Staff raise a robot's arm by hand with at most 25 N. The arm weighs about 2.7 kg and drag takes some 13 N, both estimates. Design a weight for the other run of its lift belt, inside a closed box. Origin: the belt's back, x toward the wheels.
- Box: x −35.2 to 10.3, y −58 to 37, corners rounded to 3 mm. A ridge on its front wall reaches x = 6.3 between y = ±7.
- Belt: 9 mm wide, at y = 28.5. A 30 mm high clamp with M3 threads at y = 20.3, 6 mm above and below its middle, presses it on from the front. A key reaches in only from behind.
- At the ends of travel the weight's middle stops 48.5 mm from floor or roof, and 29.5 mm or more from a wheel's axis. The wheels are 23 mm across, at x = 10.3; the upper one's axle head starts at y = 16.5.
- A 3 mm guide plate goes on each end, with screws at x = −16.7, y = −40 and 5. Centred, it is 0.6 mm clear of the box's walls, and its corners are rounded to 3 mm too.
- 200 a year.

The box limits the size, so density decides. The finished block has 266 cm³: in steel that is 2.1 kg, in aluminium only 0.7 kg. Steel leaves 26.5 − 20.5 = 6 N of the arm unbalanced, and with 13 N of drag a hand needs about 19 N.

The block measures 39 × 92 × 78 mm. Centred, it stays 1.1 mm or more off the flat walls and the rounded corners. But the guide plates have 0.6 mm of play each way, and the belt pulls off centre, which leans the upper plate into a rear corner. There a square edge on the block would be 0.2 mm too far out and rub on the rounding before the plate touches both walls. So its two upright rear edges have a 2 mm chamfer, which leaves 0.5 mm there; whether the guide plates alone rub then has to be tested. With them it is 84 mm long, inside the 97 mm that the travel leaves.

One front edge is cut back 5 mm to form the belt's seat. Above and below the clamp it is cut 3 mm deeper, because at each end of travel the block passes beside a wheel, whose flange reaches 1.2 mm behind the belt. The clamp's two screws run through the block from behind, their heads in counterbores.

It is sawn from S235 bar, milled, drilled and tapped, then zinc-plated against rust.

The part in OpenSCAD (millimetres):

```openscad
// Counterweight. Here x = 0 is the tower's turning axis;
// the belt's back, the origin above, lies at x = BELT_REAR = -118.35.

$fn = 96;
eps = 0.01;

COLUMN_Y = [-62, 41];
HTD_20_R = 20 * 3 / (2 * PI);
HTD_20_BACK = 0.8;
PULLEY_X = -108;
CLAMP_SCREW_Y = 20.3;
CLAMP_L = 30;
CLAMP_SCREWS = 12;
WEIGHT = [39, 92, 78];
WEIGHT_Y = -10.5;
WEIGHT_STEP = [12, 5];
WEIGHT_CHAMFER = 2;
GLIDER_HOLES = [[-135, -40], [-135, 5]];
BELT_REAR = PULLEY_X - HTD_20_R - HTD_20_BACK;

CLAMP_HOLES = [for (s = [-1, 1]) [CLAMP_SCREW_Y, s * CLAMP_SCREWS / 2]];
WEIGHT_X = [BELT_REAR + WEIGHT_STEP[1] - WEIGHT[0], BELT_REAR + WEIGHT_STEP[1]];

// A rectangle between limits, with rounded corners.
module span(xs, ys, r) {
    offset(r = r) offset(delta = -r)
        translate([min(xs), min(ys)])
            square([abs(xs[1] - xs[0]), abs(ys[1] - ys[0])]);
}

// A rectangular block between limits.
module pad(xs, ys, zs) {
    translate([xs[0], ys[0], zs[0]])
        cube([xs[1] - xs[0], ys[1] - ys[0], zs[1] - zs[0]]);
}

// A hole down from z = 0; bore: a counterbore's diameter and depth.
module hole(d, depth, bore = [0, 0]) {
    translate([0, 0, -depth]) cylinder(d = d, h = depth + eps);
    if (bore[0] > 0)
        translate([0, 0, -bore[1]]) cylinder(d = bore[0], h = bore[1] + eps);
}

difference() {
    translate([WEIGHT_X[0], WEIGHT_Y - WEIGHT[1] / 2, -WEIGHT[2] / 2])
        cube(WEIGHT);

    // chamfers on the upright rear edges, clear of the box's rounded corners
    for (s = [-1, 1])
        translate([WEIGHT_X[0], WEIGHT_Y + s * WEIGHT[1] / 2, 0])
            cylinder(r = WEIGHT_CHAMFER, h = WEIGHT[2] + 2 * eps, center = true, $fn = 4);

    pad([BELT_REAR, 0], [WEIGHT_STEP[0], COLUMN_Y[1]],
        [-WEIGHT[2] / 2 - eps, WEIGHT[2] / 2 + eps]);

    // room for the pulleys on both sides of the belt's seat
    translate([BELT_REAR - 3, 0, 0])
        rotate([90, 0, 90])
            linear_extrude(3 + eps)
                for (s = [-1, 1])
                    span([WEIGHT_STEP[0], COLUMN_Y[1] + 10],
                         [s * CLAMP_L / 2, s * WEIGHT[2]], 6.5);

    for (p = CLAMP_HOLES)
        translate([WEIGHT_X[0], p[0], p[1]])
            rotate([0, -90, 0])
                hole(3.4, WEIGHT[0], [6, 5]);

    for (p = GLIDER_HOLES, s = [0, 1])
        mirror([0, 0, s])
            translate([p[0], p[1], WEIGHT[2] / 2])
                hole(3, 7);
}
```
